- Closes the open left side of a robot's shoulder casting and protects the motor end and moving leads inside.
- Datum: the robot's centre plane (y 0), bench (z 0) and base axis (x 0).
- The casting offers a flat rim at y 65. Its top is a half round of about 66 mm radius about x 15, z 320; it is about 105 mm wide at z 254 and 127 at its foot, where a ledge stands at z 194.
- M3 threads in the rim, x/z: 75/320, 15/380, −45/320, 47/253, −45.5/253, 48/203.5, −47.5/203.5.
- Contents reach y 103. The arm swings past, so nothing may stand out beyond the casting's side outline.
- IP65, knocks, frequent removal.
- 500 a year.

A deep, curved shell that must look like part of the casting and survive knocks suits injection-moulded ABS, which also takes paint. The wall is 2.5 mm, and the outside carries on the casting's own surface, so nothing stands proud.

The cover stands 1 mm off the rim to leave room for a squeezed foam seal. Its inside then clears the contents at y 103.

The screws sit close to the edge, deep below the bulging skin. Each gets a well that is open to the side, a scallop 7.4 mm wide. It is drafted and opens outward, so the mould needs no slide for it. The floor under each head is 3 mm thick. Its 4.15 mm hole takes a pressed-in steel sleeve, which carries the screw's force and sets the foam's squeeze.

The lower end is a closed wall, 0.6 mm above the ledge. That seam hides the mark of the gate.

The model, in build123d:

```python
"""Left shoulder cover, drawn with its edge on the rim at y 65; fitted on its foam, it stands 1 mm further out, at y 66."""

import functools
import math
from collections import namedtuple
from build123d import *

J2_HEIGHT = 320  # mounting face to J2
J2_FORWARD = 15  # J1 to J2
RIGHT, LEFT = -1, 1  # sign of y: the reducers lie on the right, the harness on the left
DRAFT = 1.3  # castings, from the parting at y = 0
COVER_WALL = 2.5
COVER_SEAT = 3  # under the head of a cover screw
COVER_WELL = 6.4  # well that the head lies in
COVER_GAP = 0.6  # seam at the end of a cover, which has room for the mark of its gate
COVER_DRAFT, WELL_DRAFT = 1.5, 1
LIMITER_D = 4.2
LIMITER_PRESS = 0.05
CLEAR = {2: 2.4, 2.5: 2.9, 3: 3.4, 4: 4.5, 5: 5.5, 6: 6.6, 8: 9}  # ISO 273 medium
SHOULDER_ROWS = ((194, -91, 91, 91, 90, 28, 32), (203, -77, 78, 91.5, 54, 18, 31), (215, -63, 65, 92.5, 30, 8, 26), (232, -53.5, 57, 96, 19, 3, 19), (254, -53, 55, 102, 15, 2, 13),
                 (274, -53, 64, 106, 14, 2, 11), (296, -52.5, 78, 107, 14, 2, 11), (314, -52.5, 82.5, 107, 14, 2, 11), (J2_HEIGHT, -52.5, 82.5, 107, 14, 2, 11))
SKIRT_HIGH = 194
SHOULDER_RIM = 65  # y of the cover seam
EAR_SCREW_R = 60
SHOULDER_SCREWS = [(J2_FORWARD + EAR_SCREW_R * math.cos(math.radians(a)), J2_HEIGHT + EAR_SCREW_R * math.sin(math.radians(a)), a) for a in (0, 90, 180)] + [
    (47, 253, 0), (-45.5, 253, 180), (48, 203.5, 35), (-47.5, 203.5, 145)]  # x, z, and the way out through the wall
ZERO_PIN_ANGLE, ZERO_PIN_R, ZERO_PIN_D = 30, 60, 5  # J2 is zeroed by a pin through the right ear
UP = (Align.CENTER, Align.CENTER, Align.MIN)
Y = Vector(0, 1, 0)


def heading(angle):
    return Vector(math.cos(math.radians(angle)), math.sin(math.radians(angle)))


def slope(angle):
    return math.tan(math.radians(angle))


def lifted(places, height):
    return [place * Pos(0, 0, height) for place in places]


def rod(d, low, high, places=(Location(),), mode=Mode.ADD):
    with Locations(*lifted(places, low)):
        Cylinder(d / 2, high - low, align=UP, mode=mode)


def block(xs, ys, zs, mode=Mode.ADD):
    with Locations((sum(xs) / 2, sum(ys) / 2, sum(zs) / 2)):
        Box(*(abs(b - a) for a, b in (xs, ys, zs)), mode=mode)


def turned(profile, place=Location(), mode=Mode.ADD):
    """Revolves corners (radius, z) about the z axis of place."""
    with BuildSketch(Plane.XZ) as half:
        with BuildLine():
            Polyline(*profile, close=True)
        make_face()
    add(place * revolve(half.sketch, Axis.Z, mode=Mode.PRIVATE), mode=mode)


def prism(outline, place, length, taper=0, mode=Mode.ADD):
    extrude(place * outline, amount=length, dir=place.z_axis.direction, taper=taper, mode=mode)


def tongue(width, length):
    """A slot with one round end about the origin, running along x."""
    with BuildSketch() as outline:
        SlotCenterPoint((length / 2, 0), (0, 0), width)
    return outline.sketch


def section(s, low, high, half, r, lean, crown):
    """Outline of one row: drafted walls, round corners and a crown on each side."""
    turns = [90 + DRAFT, 90 + lean, 180 - crown, 180]
    wall, corner, top = [heading((a + b) / 2) for a, b in zip(turns, turns[1:])]
    corner *= 2 * r * math.sin(math.radians(turns[2] - turns[1]) / 2)
    rest = Vector((low - high) / 2, half) - corner
    chords = [wall * (rest.cross(top).Z / wall.cross(top).Z), corner]
    chords += [Vector(2 * top.X * wall.cross(rest).Z / wall.cross(top).Z, 0)] + [Vector(c.X, -c.Y) for c in chords[::-1]]
    turns = turns[:3] + [360 - t for t in turns[2::-1]]
    start, arcs = Vector(high, 0), []
    for chord, a, b in zip(chords, turns, turns[1:]):
        arm = chord.length / 3 / math.cos(math.radians(b - a) / 4) ** 2
        arcs.append([start, start + heading(a) * arm, start + chord - heading(b) * arm, start + chord])
        start += chord
    return Wire([Edge.make_bezier(*[(p.X, p.Y, s) for p in arc]) for arc in arcs] + [Edge.make_bezier(*[(p.X, -p.Y, s) for p in arc[::-1]]) for arc in arcs[::-1]])


def even(rows, count=36):
    """Rows at even steps, on curves that pass through the given ones and never overshoot them."""
    steps = [math.hypot(b[0] - a[0], max(abs(v - u) for u, v in zip(a[1:4], b[1:4]))) for a, b in zip(rows, rows[1:])]
    rates = [[(v - u) / h for u, v in zip(a, b)] for a, b, h in zip(rows, rows[1:], steps)]
    slopes = [rates[0], *([2 * p * q / (p + q) if p * q > 0 else 0 for p, q in zip(a, b)] for a, b in zip(rates, rates[1:])), rates[-1]]
    out = []
    for i in range(count):
        s, k = i * sum(steps) / (count - 1), 0
        while k < len(steps) - 1 and s > steps[k]:
            s, k = s - steps[k], k + 1
        t, h = s / steps[k], steps[k]
        out.append([(1 + 2 * t) * (1 - t) ** 2 * a + t * (1 - t) ** 2 * h * p + t * t * (3 - 2 * t) * b + t * t * (t - 1) * h * q for a, b, p, q in zip(rows[k], rows[k + 1], slopes[k], slopes[k + 1])])
    return out


def inset(rows, wall):
    """Rows of the room that lies one wall inside."""
    out = []
    for k, (s, low, high, half, r, lean, crown) in enumerate(rows):
        a, b = rows[max(k - 1, 0)], rows[min(k + 1, len(rows) - 1)]
        flare = [sign * (b[i] - a[i]) / (b[0] - a[0]) for i, sign in ((1, -1), (2, 1), (3, 1))]
        steep = min(flare) if min(flare) > 0.4 else 0  # a dome's rows also move along the link
        shift = wall * steep / math.hypot(1, steep)
        less = [wall * math.hypot(1, m) - m * shift for m in flare]
        out.append((s + shift, low + less[0], high - less[1], half - less[2], max(r - max(less), 2), lean, crown))
    return out


@functools.cache
def sculpted(rows, wall=0, barrels=()):
    """A link's body along z, or with wall the room in it. barrels: the rows (0, -1) that end in a half round about y."""
    rows = inset(even(rows), wall) if wall else even(rows)
    faces = [Face(section(*row)) for row in rows]
    with BuildPart() as body:
        loft(faces)
        for k in barrels:
            middle = (rows[k][1] + rows[k][2]) / 2
            revolve(faces[k].split(Plane.YZ.offset(middle)), Axis((middle, 0, rows[k][0]), Y if k == 0 else -Y), 180)
    return body.part


Cover = namedtuple("Cover", "skin room zone end screws scallops")
LIMITER_HOLE = LIMITER_D - LIMITER_PRESS


def cover_outside(plan):
    with BuildPart() as outside:
        add(plan.skin)
        add(plan.zone, mode=Mode.INTERSECT)
        split(bisect_by=plan.end)
        with BuildPart(mode=Mode.SUBTRACT):  # screw holes, and the drafted wells over them
            for place, width, hole in [(place, 0, LIMITER_HOLE) for place in plan.screws] + plan.scallops:
                rod(hole, -1, COVER_SEAT, [place])
                if width:
                    prism(tongue(width, 16), place * Pos(0, 0, COVER_SEAT), 42, -COVER_DRAFT / 2)
                else:
                    turned([(0, COVER_SEAT), (COVER_WELL / 2, COVER_SEAT), (COVER_WELL / 2 + 25 * slope(WELL_DRAFT), COVER_SEAT + 25), (0, COVER_SEAT + 25)], place)
    return outside.part


def cover_hollow(plan):
    with BuildPart() as hollow:
        add(plan.room)
        add(plan.zone, mode=Mode.INTERSECT)
        split(bisect_by=plan.end.offset(COVER_WALL))
        for wall in hollow.faces().filter_by(lambda face: abs(plan.end.to_local_coords(face.center()).Z - COVER_WALL) < 0.01):
            fillet(wall.edges().filter_by(GeomType.BSPLINE), COVER_WALL / 2)
        with BuildPart(mode=Mode.SUBTRACT):  # walls of the wells
            for place, width, _ in [(place, COVER_WELL, 0) for place in plan.screws] + plan.scallops:
                prism(tongue(width + 3.4, 16), place * Pos(0, 0, -5), 50, -COVER_DRAFT / 2)
    return hollow.part


@functools.cache
def side_cover(planned, *side):
    plan = planned(*side)
    with BuildPart() as cover:
        add(cover_outside(plan))
        add(cover_hollow(plan), mode=Mode.SUBTRACT)
    return cover.part


def on_rim(screws, rim, side):
    """Places of a cover's screws; rim gives y for each z."""
    return [Plane(origin=(x, side * rim(z), z), x_dir=(heading(out).X, 0, heading(out).Y), z_dir=Y * side).location for x, z, out in screws]


def shoulder_rim(side):
    return on_rim(SHOULDER_SCREWS, lambda z: SHOULDER_RIM, side)


ZERO_PIN = on_rim([(J2_FORWARD + ZERO_PIN_R * heading(ZERO_PIN_ANGLE).X, J2_HEIGHT + ZERO_PIN_R * heading(ZERO_PIN_ANGLE).Y, ZERO_PIN_ANGLE)], lambda z: SHOULDER_RIM, RIGHT)


def shoulder_skin(wall=0):
    return sculpted(SHOULDER_ROWS, wall, (-1,))


def shoulder_zone(side, stock=0):
    """The room that a shoulder cover takes from the skin."""
    with BuildPart() as zone:
        block((-120, 120), (side * (SHOULDER_RIM + stock), side * 130), (SKIRT_HIGH + stock, 420))
    return zone.part


def shoulder_cover_plan(side):
    """Either cover, drawn on the left."""
    end = Plane(origin=(0, SHOULDER_RIM, SKIRT_HIGH + COVER_GAP), z_dir=(0, -slope(COVER_DRAFT), 1))
    scallops = [(place, COVER_WELL + 1, LIMITER_HOLE) for place in shoulder_rim(LEFT)]
    if side == RIGHT:
        spot = ZERO_PIN[0].position
        scallops += [(on_rim([(spot.X, spot.Z, ZERO_PIN_ANGLE)], lambda z: SHOULDER_RIM, LEFT)[0], 14, CLEAR[ZERO_PIN_D])]
    return Cover(shoulder_skin(), shoulder_skin(COVER_WALL), shoulder_zone(LEFT), end, [], scallops)


with BuildPart() as cover:
    add(side_cover(shoulder_cover_plan, LEFT))

result = cover.part
```
